The base of a hand-guided arm bolts to a swivel spindle: a flange of Ø118 with a Ø40 pilot 6 mm high and four M8 threads on a 90 mm circle, one of them straight ahead. From that axis and face, two side plates, 10 mm thick, stand upright with their inner faces 144 mm apart and carry the arm's 170 N m. A link's stop finger hangs from a pivot 24 mm forward and 66 mm up, 30 mm to the left. It is 8 mm thick, its R5 tip is centred 58 mm from the pivot, and it must stop at 30° to each side of straight down. An M12 stop screw sits 72 mm forward and an M12 × 1.5 index plunger 88 mm behind. A round cover, 125 mm in inner radius, takes four M4 screws 74 mm behind, at 20 and 52 mm to each side. The arm's cables and water tubes rise through the spindle's 25 mm bore and must pass. 100 a year.

One aluminium plate, 200 × 144 × 20 mm, joins everything. At its stops the finger's tip is centred about 16 mm above the flange, so a 10 mm plate would pass under it. At 20 mm thick, the ends of a milled slot, 68 × 14 mm, stop the finger directly.

Each side plate hangs on two M8 screws, with an 8 mm dowel outside them at 36 mm to each side. The dowels take the tipping moment: 85 N m / 0.072 m = 1.2 kN each, or 15 N/mm² on the aluminium. Their holes are reamed through plate and side plates together, so that the arm's pivots line up.

The pilot bore is 40.1 mm and goes right through, for the cables and tubes, and plunger and stop screw have threads of their own. The corners are cut by 12 mm, since square ones would come within 2 mm of the cover.

The part in build123d (millimetres):

```python
"""Shoulder plate. x points forward."""

import math
from build123d import *

UPPER_LOW = 20
UPPER_HIGH = 80
PITCH = {3: 0.5, 4: 0.7, 5: 0.8, 6: 1.0, 8: 1.25, 10: 1.5, 12: 1.75}
CLEAR = {3: 3.4, 4: 4.5, 5: 5.5, 6: 6.6, 8: 9.0, 10: 11.0, 12: 13.5}
CORE = {3: 2.5, 4: 3.3, 5: 4.2, 6: 5.0, 8: 6.8, 10: 8.5, 12: 10.2}
BREAK = 0.5  # lead-in chamfers
BIG_DOWEL = 8
DOWEL_L = 20
INDEX_R = 88
PLUNGER_THREAD = 12
SPINDLE_PILOT = 40
SPINDLE_CIRCLE = 90
SHOULDER_T, SHOULDER_L, SHOULDER_CORNER, STOP_SCREW_R, STOP_SCREW = 20, 200, 12, 72, 12
SHOULDER_BOLTS, SHOULDER_DOWELS = (-18, 18), (-36, 36)
CHEEK_IN = 72
CHEEK_T = 10
SHOULDER_PIVOT = (-23, 1130)
UPPER_SPREAD = (86, 123)
FINGER_L = 58
FINGER_R = 5
FINGER_W = 30
TURRET_SCREWS = [(-74, 20), (-74, 52)]
LOW = (Align.CENTER, Align.CENTER, Align.MIN)
HIGH = (Align.CENTER, Align.CENTER, Align.MAX)
Y = Vector(0, 1, 0)


def polar(length, angle):
    return Vector(length * math.cos(math.radians(angle)), length * math.sin(math.radians(angle)))


def circle_of(d, count=4, start=45):
    return [tuple(polar(d / 2, start + 360 * k / count))[:2] for k in range(count)]


def facing(at, way):
    """A place whose z points out of the work."""
    return Plane(origin=at, z_dir=way).location


def on_top(points, z):
    return [Pos(x, y, z) for x, y in points]


def beneath(points, z):
    return [Pos(x, y, z) * Rot(180, 0, 0) for x, y in points]


PIVOT_A = Vector(SHOULDER_PIVOT)
PIVOT_B = PIVOT_A - polar(*UPPER_SPREAD)


def holes(places, d, depth, above=0.0):
    """Flat-bottomed or through holes, down each place's z."""
    with Locations(*[p * Pos(0, 0, above) for p in places]):
        Cylinder(d / 2, depth + above, align=HIGH, mode=Mode.SUBTRACT)


def drilled(places, d, depth, above=0.0):
    """Blind holes that end in the drill's point."""
    holes(places, d, depth, above)
    with Locations(*[p * Pos(0, 0, -depth) for p in places]):
        Cone(0, d / 2, 0.3 * d, align=HIGH, mode=Mode.SUBTRACT)


def tapped(places, m, depth, above=0.0):
    """Blind threads, drilled two pitches deeper."""
    holes(places, m, depth, above)
    drilled(places, CORE[m], depth + 2 * PITCH[m])


def seats(places, d, depth):
    """Reamed or bored, with a lead-in."""
    holes(places, d, depth)
    with Locations(*places):
        Cone(d / 2, d / 2 + BREAK, BREAK, align=HIGH, mode=Mode.SUBTRACT)


def window(x0, x1, y0, y1, r, z0, z1):
    with BuildSketch(Plane.XY.offset(z0)) as opening:
        with Locations(((x0 + x1) / 2, (y0 + y1) / 2)):
            RectangleRounded(abs(x1 - x0), abs(y1 - y0), r)
    extrude(opening.sketch, z1 - z0, mode=Mode.SUBTRACT)


def stop_slot(swing):
    """The length of the slot whose ends stop a link's finger."""
    return 2 * (FINGER_L * math.sin(math.radians(swing / 2)) + FINGER_R)


def cross_plate(length, t, screws, m, dowels, d):
    """Lies between two cheeks, on z = 0, with y across the arm. Two dowels a side hold the cheeks' pivots in line, and bear their moment.
    Their holes are reamed through cheek and plate together, with the screws tight and a mandrel through the pivots."""
    Box(length, 2 * CHEEK_IN, t, align=LOW)
    tapped([facing((x, s * CHEEK_IN, t / 2), s * Y) for x in screws for s in (-1, 1)], m, 2 * m + 1)
    drilled([facing((x, s * CHEEK_IN, t / 2), s * Y) for x in dowels for s in (-1, 1)], d, DOWEL_L - CHEEK_T + 2)


with BuildPart() as plate:
    cross_plate(SHOULDER_L, SHOULDER_T, SHOULDER_BOLTS, 8, SHOULDER_DOWELS, BIG_DOWEL)
    chamfer([e for e in plate.edges().filter_by(Axis.Z) if abs(e.center().X) > SHOULDER_L / 2 - 1], SHOULDER_CORNER)
    seats(beneath([(0, 0)], 0), SPINDLE_PILOT + 0.1, SHOULDER_T)
    holes(on_top(circle_of(SPINDLE_CIRCLE, start=0), SHOULDER_T), CLEAR[8], SHOULDER_T)
    holes([Pos(STOP_SCREW_R, 0, SHOULDER_T)], STOP_SCREW, SHOULDER_T)
    holes([Pos(-INDEX_R, 0, SHOULDER_T)], PLUNGER_THREAD, SHOULDER_T)  # M12 x 1.5
    holes(on_top([(u, s * w) for u, w in TURRET_SCREWS for s in (-1, 1)], SHOULDER_T), 4, SHOULDER_T)
    half = stop_slot(UPPER_HIGH - UPPER_LOW) / 2
    window(PIVOT_B.X - half, PIVOT_B.X + half, FINGER_W - 7, FINGER_W + 7, 3, 0, SHOULDER_T)

result = plate.part
```
